- Edges the central opening of a turntable, through which a camera looks up, and keeps dropped objects away from the bearing round it.
- Datum: the turntable's axis and the underside of its hub plate, z up, in mm.
- Hub plate: 12 thick, with a 210 hole. The rim hangs under it and turns with it.
- Screws come down through the hub plate at four places on a 226 circle.
- The bearing's fixed ring, 250 bore, reaches up to z −7.
- A fixed window, 196 in diameter, lies below with its top at z −30.
- The camera needs a clear view 140 across.
- It carries only its own weight, and hands that wipe the window.
- Make 1,000 a year.

A bore of 150 mm gives the camera its view and ends 23 mm inside the window's edge, so what falls through lands on the window and can be wiped off.

The outside is 240 mm, which leaves 5 mm to the fixed ring. A spigot of 209.4 mm rises 4 mm into the hub plate's 210 mm hole and centres the rim. The flange is 8 mm thick, so each of the four M4 threads is two diameters long and needs no nut.

The material is 6061-T6: light, easy to turn and clean without paint. A ring is laser-cut from plate first, which saves boring out a solid disc. The lathe then cuts the spigot and a 3 mm bevel on the bore's upper edge, where hands reach in.

The model, in build123d:

```python
"""Opening rim."""

import math
from build123d import *

DISC_HOLE = 210
RIM_BORE = 150
RIM_D, RIM_T, RIM_LIP, RIM_PCD = 240, 8, 4, 226
DOWN = (Align.CENTER, Align.CENTER, Align.MAX)
CUT = Mode.SUBTRACT


def polar(radius, angle, about=(0, 0)):
    return about[0] + radius * math.cos(math.radians(angle)), about[1] + radius * math.sin(math.radians(angle))


def circle_of(pcd, count, start=0, about=(0, 0)):
    return [polar(pcd / 2, start + 360 * k / count, about) for k in range(count)]


def shape(points, plane=Plane.XY):
    """A sketch through corners (u, v) or (u, v, radius)."""
    with BuildSketch() as sketch:
        with BuildLine():
            Polyline(*[p[:2] for p in points], close=True)
        make_face()
        for u, v, radius in [p for p in points if len(p) == 3]:
            fillet(sketch.vertices().sort_by_distance((u, v, 0))[0], radius)
    face = sketch.sketch.face()
    return plane * (face if face.normal_at().Z > 0 else -face)


def turned(profile, mode=Mode.ADD):
    """Revolves a half section (radius, z) about z, in the piece being built."""
    revolve(shape(profile, Plane.XZ), Axis.Z, mode=mode)


def holes(spots, d, plane=Plane.XY, depth=None):
    """Holes into the piece being built, from a plane against its normal; through, if no depth is given."""
    with Locations(*[plane.location * Pos(*spot) for spot in spots]):
        Cylinder(d / 2, depth or 2000, align=DOWN if depth else Align.CENTER, mode=CUT)


RIM_SCREWS = circle_of(RIM_PCD, 4, 45)
RIM_OUTSIDE = [(RIM_D / 2, -RIM_T), (RIM_D / 2, 0), (DISC_HOLE / 2 - 0.3, 0), (DISC_HOLE / 2 - 0.3, RIM_LIP - 0.8), (DISC_HOLE / 2 - 1.1, RIM_LIP)]
RIM_INSIDE = [(RIM_BORE / 2 + 3, RIM_LIP), (RIM_BORE / 2, RIM_LIP - 3), (RIM_BORE / 2, -RIM_T)]

with BuildPart() as rim:
    turned(RIM_OUTSIDE + RIM_INSIDE)
    holes(RIM_SCREWS, 4)

result = rim.part
```
